A block is needed to hold and insulate two 220 V terminals on a heater's earthed plate, which may reach 240 °C. Datum: the fixing screw's axis, on the plate's top; rear is +y.

- Standoff, 4.2 mm across and 3 high, at the datum; plate 2 mm thick. M3 × 8 screw, 6.9 mm head, on a 0.5 mm wave washer. Its tip must stay above the plate's underside.
- Peg, 4.2 across and 1 high, at y 8.3, against turning. The block slides on from the front.
- Two metal inserts at x ±9.9, 4.8 wide, 7 high, 13.5 long, corners 2 mm; bore axis 2.45 above their underside. M3 clamp screws at y ±4.2, heads 5.5 across, rising to 13.5 above the plate.
- Supply cores up to 4 mm² from the front, heater leads from the rear.

Creepage 4 mm. Room: 40 wide, y −10 to 13, 23 high. 30,000 a year.

At 240 °C on a live terminal, steatite is the safe choice. It is pressed upright and fired, so wells, screw seat and groove all lie along the press axis. The two tunnels are opened while the block is still green.

The block is 31 × 19 × 14.5 mm. Each insert goes into its tunnel from the rear with 0.3 mm play, because firing scatters sizes. It rests on 2 mm of ceramic and ends 2.75 mm inside the rear face. Even if it slides the 0.35 mm that the screw heads allow in their 6.2 mm wells, 2.4 + 2 = 4.4 mm of creepage remains.

In front, each entry narrows to a 4 mm throat that guides the core into the bore.

A groove 4.5 wide and 3.3 high, open to the rear, slides over standoff and peg. The screw's seat is 6.4 mm up: 3.1 mm of ceramic lies under it, 4.1 mm of thread engages, and the tip stops 0.9 mm inside the plate's underside.

The part in CadQuery (millimetres):

```python
"""Terminal housing. Two rounded poles with a tunnel and two wells each, and a hexagon seat for the block screw between them."""

import math

import cadquery as cq

PLATE_T = 2
BLOCK_W, BLOCK_L, BLOCK_H, BLOCK_R, BLOCK_EDGE = 31, 19, 14.5, 4, 0.5
VALLEY_W, VALLEY_H = 8.2, 10
POLE_X, CLAMP_Y = 9.9, 4.2
ENTRY_W, ENTRY_H, ENTRY_R, ENTRY_FLOOR = 5.2, 5.6, 2, 2.3
ENTRY_L, THROAT = 2.4, 4  # each entry narrows to a round throat before its insert
TUNNEL_FLOOR, TUNNEL_PLAY = 2, 0.3  # the insert goes in from the rear
WELL_D = 6.2
WELLS = [(x, y) for y in (-CLAMP_Y, CLAMP_Y) for x in (-POLE_X, POLE_X)]
SEAT_Z = 6.4
BLOCK_HOLE = 3.6
GROOVE_W, GROOVE_H = 4.5, 3.3  # slides over standoff and peg, which keep the housing from turning
INSERT_W = 4.8
INSERT_H = 7
INSERT_R = 2
INSERT_Z = PLATE_T + TUNNEL_FLOOR + INSERT_H / 2
BORE_DROP = 1.05
STANDING = True, True, False

throat_z = INSERT_Z - BORE_DROP - PLATE_T

valley = cq.Workplane("XY", origin=(0, 0, VALLEY_H)).box(VALLEY_W, 2 * BLOCK_L, BLOCK_H, centered=STANDING)
housing = (
    cq.Workplane("XY")
    .box(BLOCK_W, BLOCK_L, BLOCK_H, centered=STANDING)
    .cut(valley)
    .edges("|Y and >Z")
    .fillet(BLOCK_R)
    .edges("|Y and <Z")
    .fillet(2 * BLOCK_EDGE)
    .faces("|Y")
    .edges()
    .fillet(BLOCK_EDGE)
)

for x in (-POLE_X, POLE_X):
    entry = (
        cq.Workplane("XZ", origin=(x, -BLOCK_L / 2, 0))
        .moveTo(-ENTRY_W / 2, ENTRY_FLOOR + ENTRY_H)
        .lineTo(-ENTRY_W / 2, ENTRY_FLOOR + ENTRY_R)
        .tangentArcPoint((-ENTRY_W / 2 + ENTRY_R, ENTRY_FLOOR), relative=False)
        .lineTo(ENTRY_W / 2 - ENTRY_R, ENTRY_FLOOR)
        .tangentArcPoint((ENTRY_W / 2, ENTRY_FLOOR + ENTRY_R), relative=False)
        .lineTo(ENTRY_W / 2, ENTRY_FLOOR + ENTRY_H)
        .close()
        .workplane(offset=-ENTRY_L)
        .moveTo(0, throat_z)
        .circle(THROAT / 2)
        .loft()
    )
    housing = housing.cut(entry)

tunnel_z = TUNNEL_FLOOR + (INSERT_H + TUNNEL_PLAY) / 2
tunnels = (
    cq.Workplane("XZ", origin=(0, -BLOCK_L / 2 + ENTRY_L, 0))
    .pushPoints([(-POLE_X, tunnel_z), (POLE_X, tunnel_z)])
    .rect(INSERT_W + TUNNEL_PLAY, INSERT_H + TUNNEL_PLAY)
    .extrude(-BLOCK_L)
    .edges("|Y")
    .fillet(INSERT_R)
)
wells = (
    cq.Workplane("XY", origin=(0, 0, TUNNEL_FLOOR))
    .pushPoints(WELLS)
    .circle(WELL_D / 2)
    .extrude(BLOCK_H)
)
groove = (
    cq.Workplane("XY")
    .circle(GROOVE_W / 2)
    .extrude(GROOVE_H)
    .union(cq.Workplane("XY").box(GROOVE_W, BLOCK_L / 2, GROOVE_H, centered=(True, False, False)))
)
seat = (
    cq.Workplane("XY", origin=(0, 0, SEAT_Z))
    .polygon(6, VALLEY_W / math.cos(math.radians(30)))
    .extrude(VALLEY_H - SEAT_Z)
    .rotate((0, 0, 0), (0, 0, 1), 30)
)
screw_hole = cq.Workplane("XY").circle(BLOCK_HOLE / 2).extrude(BLOCK_H)

result = housing.cut(tunnels).cut(wells).cut(groove).cut(seat).cut(screw_hole)
```
